A pantograph arm enlarges a small movement eightfold, and it does so accurately only if its short side is true. That short side is a pair of these parts, one left and one right.

- Two 20 mm pins, 175 mm apart; both parts of a pair must match.
- Inner faces of the pair 60 mm apart. Bronze thrust washers of 35 mm diameter run against them at both pins.
- Outside, a 28 mm washer at one pin and a 28 mm sleeve at the other.
- The pair carries up to 5 kN in compression.
- The pins must not rattle, since play here is felt at the handle.
- 400 a year.

The link is a strut with two holes, so flat plate is enough. I laser-cut it from 8 mm S355 with both holes at 19 mm. Then I clamp the two links of a pair together, bore the holes through both at 175 mm centres and ream them to 20 mm. A reamer alone would follow the cut holes, which can lie 0.1 mm out, and the pins would bind. The two links stay together as a pair. Reaming gives the pins a close fit that a cut edge would not.

The sides are parallel and the ends round, 44 mm across. The thrust washers are 35 mm, so they run fully on the plate, and 12 mm of steel remains round each hole.

Each link takes 2.5 kN. That is 2,500 / (20 x 8) = 16 MPa under the pin. Buckling across the 8 mm thickness would need over 100 kN at this length. Strength is therefore no issue, and the plate's width serves the washers. A 0.5 mm lead-in on one face helps the pin in.

The part in build123d (millimetres):

```python
"""Link."""

from build123d import *

DOWN = (Align.CENTER, Align.CENTER, Align.MAX)
LEAD = 0.5
RATIO = 8
FORE_L = 1400
LINK_L = FORE_L / RATIO
PIN = 20
LINK_T = 8
EYE_R = 22


def bore(points, diameter, top, depth=None, lead=0):
    """Holes down from the face at height top; a blind one ends flat."""
    with Locations([(*point, top) for point in points]):
        Cylinder(diameter / 2, depth or 500, align=DOWN, mode=Mode.SUBTRACT)
        if lead:
            Cone(diameter / 2, diameter / 2 + lead, lead, align=DOWN, mode=Mode.SUBTRACT)


with BuildPart() as part:
    with BuildSketch():
        with Locations((LINK_L / 2, 0)):
            SlotCenterToCenter(LINK_L, 2 * EYE_R)
    extrude(amount=LINK_T)
    bore([(0, 0), (LINK_L, 0)], PIN, LINK_T, lead=LEAD)

result = part.part
```
